Design the front supporting wheel of a cleaning robot. It rolls on a fixed steel pin, 2.5 in diameter, whose axis is 11.5 above the floor.

Measured from the pin's middle, the slot it runs in is 17.8 wide along the pin, with its roof 12.2 above the axis. Fore and aft the slot reaches 12.2 near the middle, narrowing to 9.6 at its sides. The fork swivels, so the wheel often has to turn on the spot under load without leaving marks or dragging.

Normal load is a few newtons; 43 N is the worst case. At full travel speed, 0.30 m/s, it turns at about 250 rpm. It meets dust, hair and damp floors, and nobody will oil it. Quantity: 60,000 a year.

Running dry on steel in damp dust points to moulded acetal: it slides well unlubricated and hardly swells, so the bore needs no separate bush.

The tread is a barrel, 11.5 in radius at the middle and 8.9 at the ends. On a hard floor it touches near the middle only, so swivelling scrubs a short patch instead of a 16.6 long line. The narrower ends also follow the slot's taper.

The 2.65 bore leaves 0.15 on the pin and runs the whole 16.6. At 43 N the pressure is 43 / (2.65 × 16.6) = 1 MPa, at only 33 mm/s of sliding.

A solid barrel would sink and cool slowly. Each side is therefore hollowed to a web 2.4 thick, leaving a hub wall of about 1.7. The rim still thickens from 1.5 at its ends to 4.3 at the middle, so it cools last and may sink slightly at the tread. The mould parts at the middle, where the barrel is widest, and the gate lies on the rim's side face, off the tread.

CAD program (CadQuery, mm):

```python
"""Caster wheel, lying on its side: the pin's axis is z, and the origin is the pin's middle."""

import cadquery as cq

SIDES = (1, -1)  # the wheel's two ends, along z
CASTER_R = 11.5
CASTER_W = 16.6
CASTER_PIN = (2.5, 24)


def spun(*profile):
    """A profile of (radius, z) revolved about an upright axis."""
    return cq.Workplane("XZ").polyline(profile).close().revolve(360, (0, 0), (0, 1))


half = CASTER_W / 2
wheel = (
    cq.Workplane("XZ")
    .moveTo(CASTER_R - 2.6, -half)
    .threePointArc((CASTER_R, 0), (CASTER_R - 2.6, half))
    .lineTo(0, half)
    .lineTo(0, -half)
    .close()
    .revolve(360, (0, 0), (0, 1))
)
for s in SIDES:
    wheel = wheel.cut(spun((3, s * half), (7.4, s * half), (7.2, s * 1.2), (3.2, s * 1.2)))
wheel = wheel.copyWorkplane(cq.Workplane("XY", origin=(0, 0, half))).hole(CASTER_PIN[0] + 0.15)

result = wheel
```
